The headlamp of a pavement robot has ten white LEDs on a flat board, in two rows 14 mm apart with an 18 mm pitch along each row. This part gathers their light forward and also carries the board. In front is a clear pane of 112 × 38 mm, seen through an opening of 104 × 30 mm centred on the LEDs. This part is glued by its front face to the back of the pane, and nothing else holds it. The board is 160 × 36 mm and 1.6 mm thick, with 3.2 mm holes on its long centre line, 57 mm either side of the middle, for 2.9 x 9.5 mm tapping screws. The board draws 3.6 W in all. Twenty a year.

Each LED gets its own conical cup, opening from 8 mm at the board to 13 mm at the pane over 9 mm. Larger cups would run into each other: the rows are 14 mm apart, which leaves a 1 mm wall between them at the front. The ten mouths cover 85 × 27 mm, so the whole pattern shows in the 104 × 30 mm opening.

One block, 122 × 36 × 9 mm, holds all the cups and keeps the board parallel to the pane. At its ends, two 2.3 mm pilot holes take the tapping screws, which reach 7.9 mm into the 9 mm depth.

It is sintered in PA12, which takes these screws directly and stands the little heat of 3.6 W. The raw surface is rough and scatters light, so it is sanded and painted silver.

The part in CadQuery (millimetres):

```python
"""Reflector. Ten cups in two rows; the board lies on z = 0, the lens on top."""

import cadquery as cq

LAMP_BOARD = (160, 36)
LED_PITCH = 18
LED_ROWS = (-7, 7)
LAMP_SCREW_X = (-57, 57)
REFLECTOR_T = 9
LEDS = [(k * LED_PITCH, y) for y in LED_ROWS for k in range(-2, 3)]

cups = (
    cq.Workplane("XY")
    .pushPoints(LEDS)
    .eachpoint(cq.Solid.makeCone(4, 6.5, REFLECTOR_T))
)

reflector = (
    cq.Workplane("XY")
    .box(2 * LAMP_SCREW_X[1] + 8, LAMP_BOARD[1], REFLECTOR_T, centered=(True, True, False))
    .edges("|Z")
    .fillet(6)
    .cut(cups)
    .faces(">Z")
    .workplane(origin=(0, 0, REFLECTOR_T))
    .pushPoints([(x, 0) for x in LAMP_SCREW_X])
    .hole(2 * 1.15)
)

result = reflector
```
